- A jaw crusher's front wall is stiffened by five horizontal ribs that span 1000 mm between the side walls. This part links two neighbouring ribs at mid-span, so that a lump pressing opposite one rib is shared with the next.
- Ribs: 40 mm thick, with 272 mm clear between them.
- Measured from the wall's outer face, the ribs reach 305 mm at their ends and 345 mm at mid-span.
- The wall is 75 mm thick, flat and upright behind the part, and all the neighbours are weldable S355.
- Load to pass from rib to rib: taken as 0.32 MN, a fifth of the 1.6 MN crushing peak, 250 times a minute.
- It stands outdoors and is painted with the frame.
- 160 a year.

What passes between two ribs is shear, and a flat plate on edge carries that best. I flame cut it from 30 mm S355 and weld it in as cut, with no machining.

Its height is the full 272 mm between the ribs. It is 342 mm deep, so its corners stop 3 mm short of the ribs' edges. The front edge is hollowed by 27 mm in one arc. That leaves 315 mm at mid-height, the plate's smallest section, and 0.32 MN / (315 × 30 mm) = 34 MPa of shear. This is modest for the plate, so its welds to the ribs and the wall decide.

Held alike by both ribs, the plate is also bent, by 0.32 MN × 136 mm = 43.5 kN m at each of them. With 300 mm of the wall's width as its flange, that makes 33 MPa at the front corners. The frame's usual fillets, with a 10 mm throat on each side, would see 33 × 30 / 20 = 49 MPa there, and 0.32 MN / (2 × 10 × 342 mm) = 47 MPa of shear. Along the back edge, the same fillets must make the wall act as that flange. With the flange's first moment of area and the whole section's second, they would see 0.32 MN × 1.47 × 10⁶ mm³ / (417 × 10⁶ mm⁴ × 20 mm) = 56 MPa of shear. That is too much for welds that are loaded at every turn. So the top, bottom and back edges are bevelled by 14 mm at 45° from both faces, down to a 2 mm nose, and welded to the ribs and the wall with full penetration; the root is gouged clean before the second side is welded. These welds are as thick as the plate, and see 33 MPa of bending and 47 × 20 / 30 = 31 MPa of shear at the ribs, and 56 × 20 / 30 = 37 MPa of shear at the wall. The usual fatigue limits for them are about 40 MPa in bending and 45 MPa in shear. The torch cuts these bevels too.

The three straight edges are square to each other, so the plate stands with their noses against the wall and both ribs without fitting. It must be tacked in while the ribs are only tacked themselves, since its corners leave no room for the welds between ribs and wall.

CAD program (OpenSCAD, mm):

```openscad
// Front upright.

$fn = 96;

PLATE_T = 40;           // flanges, ribs and gussets
WEB_T = 30;             // uprights and webs
RIB_PITCH = 312;
UPRIGHT_W = 342;
UPRIGHT_HOLLOW = 27;
UPRIGHT_BEVEL = 14;     // from both faces, for full-penetration welds

height = RIB_PITCH - PLATE_T;

// Hollow edge: an arc through both right corners, UPRIGHT_HOLLOW deep at mid-height
hollow_r = (pow(height / 2, 2) + pow(UPRIGHT_HOLLOW, 2)) / (2 * UPRIGHT_HOLLOW);
hollow_x = UPRIGHT_W - UPRIGHT_HOLLOW + hollow_r;
hollow_a = asin(height / 2 / hollow_r);

hollow_edge = [
    for (i = [0 : $fn])
        let (a = hollow_a * (2 * i / $fn - 1))
        [hollow_x - hollow_r * cos(a), height / 2 + hollow_r * sin(a)]
];

// Four-sided bars along the welded edges; each takes off a 45° bevel
module bevels() {
    for (z = [0, WEB_T]) {
        for (y = [0, height])
            translate([-1, y, z])
                rotate([0, 90, 0])
                    cylinder(r = UPRIGHT_BEVEL, h = UPRIGHT_W + 2, $fn = 4);
        translate([0, -1, z])
            rotate([-90, 0, 0])
                cylinder(r = UPRIGHT_BEVEL, h = height + 2, $fn = 4);
    }
}

module plate() {
    difference() {
        linear_extrude(height = WEB_T)
            polygon(concat([[0, 0]], hollow_edge, [[0, height]]));
        bevels();
    }
}

plate();
```
